- Holds a marker lamp on the landing leg of a drone, so that people on the ground can see which way it faces.
- Datum: the leg's axis is z, pointing up the leg; x is the way the lamp shines.
- Leg: 22 mm tube, not to be drilled.
- Lamp: a sealed block 5.5 mm deep, 6 mm wide and 24 mm high, 7 g. Its 2 mm lead leaves at the upper end.
- Behind the leg is a strap with a matching half bore. It stops 0.4 mm short of the axis and has two 2.3 mm pilot holes, at y = ±15.5 mm. They suit 2.9 × 13 mm thread-forming screws.
- Vibration from the rotors, rain, and knocks from stubble.
- 4,000 a year.

One moulding combines half a collar and a lamp housing. The collar half has a 22.04 mm bore and stops 0.4 mm short of the axis, so the screws clamp the tube. Its ears are 6.4 mm thick from the axis, with 3.3 mm clearance holes.

The lamp lies in a pocket 6.2 mm wide, 24.2 mm high and 5 mm deep, which leaves 0.1 mm all round for adhesive. The lamp stands 0.5 mm proud of the front. A 3 mm slot leads the lead out at the top.

A solid block behind the lamp would sink as it cools. I core it from the leg's side, down to 2.5 mm behind the lamp and 2.5 mm in front below it. Above the collar the housing stands 3.5 mm clear of the leg.

The housing is 11.4 mm wide and its coring 6.4 mm, which leaves about 2.5 mm round the lamp. With a housing 15 mm wide and 4.2 mm higher there would be 4.2 mm at each side, and above the lamp two lumps of 6 × 6.6 × 7.5 mm beside the lead's slot, which would sink.

The coring is also a cup, closed below by the collar and the housing's floor: rain that runs down the leg would stand up to 10 mm deep in it. A 3 mm drain lets it out. It is drilled through that floor after moulding, parallel to the leg and 15.5 mm in front of the leg's axis, where the drill clears the collar by 0.5 mm.

PA6-GF30 suits the clamp and the knocks. The mould parts at the inner face, and both pocket and coring open along x, so no slide is needed.

The model, in build123d:

```python
"""Lamp holder."""

import math
from collections import namedtuple
from build123d import *

DRAFT = 1
SHUT_OFF = 3.5
LEG_D = 22
HEAD_SEAT = 6.4
LEG_CLAMP_SCREW = 15.5
WHIP_X, LAMP_BACK, HALF_GAP = 19, 14.5, 0.4
X = Vector(1, 0, 0)
Z = Vector(0, 0, 1)
CUT, COMMON = Mode.SUBTRACT, Mode.INTERSECT
PITCH = {3: 0.5, 4: 0.7, 5: 0.8, 6: 1, 8: 1.25, 12: 1.75}
Hole = namedtuple("Hole", "at way d depth kind", defaults=["drill"])  # kind: drill, through, flat, ream, ream blind, tap, tap through


def tan(a):
    return math.tan(math.radians(a))


def grown(points, grow):
    """A polygon's corners, and the radii that some of them have, with every side moved outward by so much."""
    c = [Vector(*p[:2]) for p in points]
    sides = list(zip(c, c[1:] + c[:1]))
    ways, out = [(b - a).normalized() for a, b in sides], grow * math.copysign(1, sum(a.cross(b).Z for a, b in sides))
    return [(*tuple(at + (a + b).cross(Z) * (out / (1 + a.dot(b))))[:2], *[r + out * math.copysign(1, a.cross(b).Z) for r in p[2:]]) for p, at, a, b in zip(points, c, ways[-1:] + ways, ways)]


def outline(points, r=0, grow=0):
    """A polygon, grown by so much; a third number rounds that corner, r rounds all."""
    points = grown(points, grow) if grow else points
    with BuildSketch() as s:
        Polygon(*[p[:2] for p in points], align=None)
        for p in points:
            if len(p) > 2:
                fillet(s.vertices().sort_by_distance((*p[:2], 0))[0], p[2])
        if r:
            fillet(s.vertices(), r)
    return s.sketch


def slab(points, low, high, plane=Plane.XY, mode=Mode.ADD, r=0, grow=0):
    return extrude(plane.offset(low) * outline(points, r, grow), high - low, dir=plane.z_dir, mode=mode)


def square(xs, ys):
    return [(xs[0], ys[0]), (xs[1], ys[0]), (xs[1], ys[1]), (xs[0], ys[1])]


def block(xs, ys, zs, mode=Mode.ADD, r=0):
    return slab(square(xs, ys), *zs, mode=mode, r=r)


def drafted(points, start, end, plane=Plane.XY, mode=Mode.ADD, r=0, grow=0, angle=DRAFT):
    """A slab that has this outline at its start, and narrows toward its end; with a negative angle it widens."""
    less = abs(end - start) * tan(angle)
    return loft([plane.offset(start) * outline(points, r, grow), plane.offset(end) * outline(points, r and r - less, grow - less)], ruled=True, mode=mode)


def rod(at, way, d, length, mode=Mode.ADD):
    add(Solid.make_cylinder(d / 2, length, Plane(at, z_dir=way)), mode=mode)


def drill(holes):
    """Cuts holes; threads are plain, the drill runs out under blind threads and fits, and reamed mouths are chamfered."""
    tools = []
    for h in holes:
        r, plane = h.d / 2, Plane(h.at, z_dir=h.way)
        mouth = [(r + 0.3, 0), (r, 0.3)] if h.kind.startswith("ream") else [(r, 0)]
        end = [(r - PITCH[h.d] / 2, h.depth + k * PITCH[h.d]) for k in (0, 3)] if h.kind == "tap" else [(r, h.depth + 2)] * (h.kind == "ream blind")
        profile = [(0, 0), *mouth, (r, h.depth), *end, (0, end[-1][1] if end else h.depth)]
        tools.append(Solid.revolve(Face(Wire.make_polygon([on(plane, a, 0, b) for a, b in profile])), 360, Axis(h.at, h.way)))
    add(tools, mode=CUT)


def on(plane, x, y, z):
    return plane.from_local_coords((x, y, z))


def sleeve(d, start, end, pull, way=Z):
    """A rod whose ends lean both ways from the parting, so that its halves leave their moulds."""
    lean = d * tan(SHUT_OFF)
    with BuildPart() as p:
        rod(way * (start - 1), way, d, end - start + 2)
        slab([(-d, start + lean), (0, start), (d, start + lean), (d, end - lean), (0, end), (-d, end - lean)], -d, d, Plane((0, 0, 0), x_dir=pull, z_dir=pull.cross(way)), COMMON)
    add(p.part)


def clamp_outside(side, holder=None):
    with BuildPart() as p:
        sleeve(LEG_D + 5, -8.3, 8.3, X)
        drafted(square((-LEG_CLAMP_SCREW - 3.5, LEG_CLAMP_SCREW + 3.5), (-4, 4)), 0, HEAD_SEAT * side, Plane.YZ, r=3)
        if holder == "whip":
            drafted(square((-6.3, 6.3), (-7.5, 7.5)), 0, WHIP_X + 2, Plane.YZ, r=1.5)
        if holder == "lamp":
            for end, angle in ((25, DRAFT), (0, -SHUT_OFF)):
                drafted(square((-5.7, 5.7), (-3.8, 31.6)), LAMP_BACK, end, Plane.YZ, r=1.8, angle=angle)
        block((HALF_GAP * side, -30 * side), (-30, 30), (-30, 60), CUT)
    return p.part


side = 1
holder = "lamp"

with BuildPart() as p:
    add(clamp_outside(side, holder))
    if holder == "whip":
        rod((WHIP_X, 0, -9), Z, 7.1, 18, CUT)
        slab([(WHIP_X, -3.55), (30, -3.8), (30, 3.8), (WHIP_X, 3.55)], -9, 9, mode=CUT)
    if holder == "lamp":
        slab([(0, 8.6), (LAMP_BACK, 9), (LAMP_BACK, 40), (0, 40)], -10, 10, Plane.XZ, CUT)
        drafted(square((-3.1, 3.1), (4.9, 29.1)), 20, 26, Plane.YZ, CUT, angle=-DRAFT)
        drafted(square((-1.5, 1.5), (28, 37)), 20.5, 26, Plane.YZ, CUT, angle=-DRAFT)
        for top, floor in ((29.3, 17.5), (2.8, 22.5)):  # cored from behind
            drafted(square((-3.2, 3.2), (-1.5, top)), 0, floor, Plane.YZ, CUT)
        drill([Hole((15.5, 0, -5), Z, 3, 5)])  # drains the coring
    rod((0, 0, -10), Z, LEG_D + 0.04, 60, CUT)
    drill([Hole((0, s * LEG_CLAMP_SCREW, 0), X * side, 3.3 if side > 0 else 2.3, 8) for s in (1, -1)])

result = p.part
```
